- Locks a robot cleaner's dust bin, which slides out rearward. One hand must release and pull it; pushed in, it locks by itself.
- Datum: the bin's top and the inner face of the body's rear rim. Heights count from the top, depths forward from the rim's face.
- Rim: its lower edge is 0.3 mm above the bin's top.
- Bin's top: 2 mm thick, with a slot 3.3 x 20.5 mm, centred 1.8 mm forward.
- Lower guide: the same slot, from 24.9 to 34.2 mm down. A bore 4.9 mm wide for the spring goes on through its foot to 44 mm down; beside the bore, up to 4 mm from the middle, the foot is closed and stops the stem.
- Spring: 4 mm across, standing 44 mm down; 1.9 N at 13 mm length, 0.53 N/mm.
- Opening in the bin's rear wall: 21.5 mm wide, 2 to 24.9 mm down. The wall's outside is about 3 mm behind the rim's face.
- A fan starts 8.7 mm forward.
- Load: 25 N, if someone lifts the machine by its bin.
- 30,000 needed yearly.

One thumb has to press down and pull back, so the latch itself forms the thumb's recess: about 8 mm deep and 14.5 mm high, with a 1.5 mm lip on its floor to pull on. Its back stays 0.7 mm clear of the fan.

Above, a tongue 3 mm thick and 20 mm wide passes through the slot and stands 2.3 mm above the bin, 2 mm of it against the rim's inner face. Pulling 25 N bends it with about 2 MPa. Its front slopes by 45 degrees, so pushing the bin in drives it down.

Below, a flat stem runs in the lower guide. The latch can sink 3.2 mm, which frees the tongue with 1.2 mm to spare; the spring then pushes with 1.9 + 3.2 × 0.53 = 3.6 N. A small peg centres the spring. The recess's roof meets the bin's top and ends the way up.

Acetal slides well without grease. The side view is the same across the width, so a two-part injection mould, split in the middle, makes it without slides.

CAD program (CadQuery, mm):

```python
"""Bin latch. x points rearward from the body's axis, z up from the floor: the rim's face is at x = 161.2, the bin's top at z = 67."""

import math
import cadquery as cq

RADIUS, LEAN = 165, 1.8  # the bin's outer wall: its radius at z = RIM, and the degrees by which it leans in above
RIM = 26.5
DRAFT = 0.6
BIN_RIM = 65
BIN_TOP = 67
LATCH_X = 159.4
LATCH_THICKNESS = 3
LATCH_WIDTH = 20
LATCH_BOTTOM = 36
LATCH_HOOK = 2.3
LATCH_BACK = 153.2
LATCH_PAD = 48
LATCH_WALL = 2.5


def tan(degrees):
    return math.tan(math.radians(degrees))


def wall_radius(z):
    return RADIUS - (z - RIM) * tan(LEAN)


def make_bin_latch():
    """The thumb goes into its recess, presses the pad down and pulls on its lip; the hook leaves the shell's rim, and a ramp of 45 degrees leads it back in."""
    front, rear, hook, half = LATCH_X - LATCH_THICKNESS / 2, LATCH_X + LATCH_THICKNESS / 2, BIN_TOP + LATCH_HOOK, LATCH_WIDTH / 2
    out, under, back, roof = wall_radius(LATCH_PAD) - 0.5, LATCH_PAD - LATCH_WALL, LATCH_BACK + LATCH_WALL, BIN_RIM - LATCH_WALL

    # One half, from the middle plane to y = -half: the upright plate with its hook
    plate = (
        cq.Workplane("XZ")
        .polyline([(front, LATCH_BOTTOM), (rear, LATCH_BOTTOM), (rear, hook), (rear - 0.3, hook), (front, BIN_TOP - 0.4)])
        .close()
        .extrude(half, taper=DRAFT)
    )

    # The box around the thumb's recess
    box_side = (
        cq.Sketch()
        .polygon([(LATCH_BACK, under), (LATCH_X, under), (LATCH_X, BIN_RIM), (LATCH_BACK, BIN_RIM), (LATCH_BACK, under)])
        .vertices("<X")
        .fillet(1.5)
    )
    box = cq.Workplane("XZ").placeSketch(box_side).extrude(half, taper=DRAFT)

    # The pad's outer end, as high as its lip
    lip = (
        cq.Workplane("XZ")
        .polyline([(LATCH_X, under), (out, under), (out, LATCH_PAD + 1.5), (LATCH_X, LATCH_PAD + 1.5)])
        .close()
        .extrude(half, taper=DRAFT)
    )

    # The recess is widest at the latch's side and narrows towards the middle; the lip's inner face slopes
    grow, slope = half * tan(DRAFT), 0.6 / 1.5
    low, high = LATCH_PAD - grow, roof + grow

    def lip_x(z):
        return out - 2 + (z - LATCH_PAD) * slope + grow * math.hypot(1, slope)

    recess_side = (
        cq.Sketch()
        .polygon([(back - grow, low), (lip_x(low), low), (lip_x(high), high), (back - grow, high), (back - grow, low)])
        .vertices("<X")
        .fillet(1.5 + grow)
    )
    recess = cq.Workplane("XZ").workplane(offset=half).placeSketch(recess_side).extrude(-half, taper=DRAFT)

    pin = (
        cq.Workplane("XY", origin=(LATCH_X, 0, LATCH_BOTTOM + 0.5))
        .circle(2.8 / 2)
        .extrude(-3.5, taper=4)
    )
    return plate.union(box).union(lip).cut(recess).mirror("XZ", union=True).union(pin)


result = make_bin_latch()
```
